We need a small fixing point that hangs under a robot's steel chassis plate. Twelve go on each machine, 7,200 a year, and all should be the same piece.

Eight of them take an M4 screw that holds a thin cover or sheet panel against their face. The other four carry a glued disc magnet, 18 mm across and 3 mm thick, that holds a door. Screw or magnet is centred 18 mm below the plate's underside. Some faces lean by a degree or two to follow the cover.

Allow for someone tugging at a cover with 100 N on one fixing point. The area gets splashed.

Twelve identical points under a steel plate suggest the simplest welded piece: a flat tab, laser-cut from 4 mm S235 and tapped M4. With no fold, it can be welded at whatever slight lean the cover needs. Bare S235 would rust in the splashes, so the tabs are painted together with the chassis after welding, with the threads plugged; the magnets are glued on afterwards.

It is 20 mm wide, which backs the 18 mm magnet with 1 mm to spare on each side. It is 26 mm high: 18 mm from the weld edge to the hole, and 8 mm below it, where the magnet overhangs by 1 mm.

A 100 N tug at 18 mm gives 1.8 N m at the weld. The section modulus there is 20 × 4² / 6 = 53 mm³, so the stress is 34 MPa. The 4 mm thickness also gives the M4 thread nearly six turns, enough without a nut that nobody could reach. The two lower corners are rounded 4 mm for the fitter's hands; the upper ones stay square for the weld.

CAD program (CadQuery, mm):

```python
"""Cover tab. The origin is the hole's centre, on the face that meets the cover or magnet; y points up, and the plate's underside is at y = 18. NECK_SCREW_Z and PLATE_Z are heights over the floor."""

import cadquery as cq

NECK_SCREW_Z = 233
PLATE_Z = 251
TAB, TAB_T = (20, 26), 4

top = PLATE_Z - NECK_SCREW_Z

tab = (
    cq.Workplane("XY")
    .center(0, top - TAB[1] / 2)
    .rect(*TAB)
    .extrude(-TAB_T)
    .edges("|Z and <Y")
    .fillet(4)
    .faces(">Z")
    .workplane(origin=(0, 0, 0))
    .hole(2 * 2)
)

result = tab
```
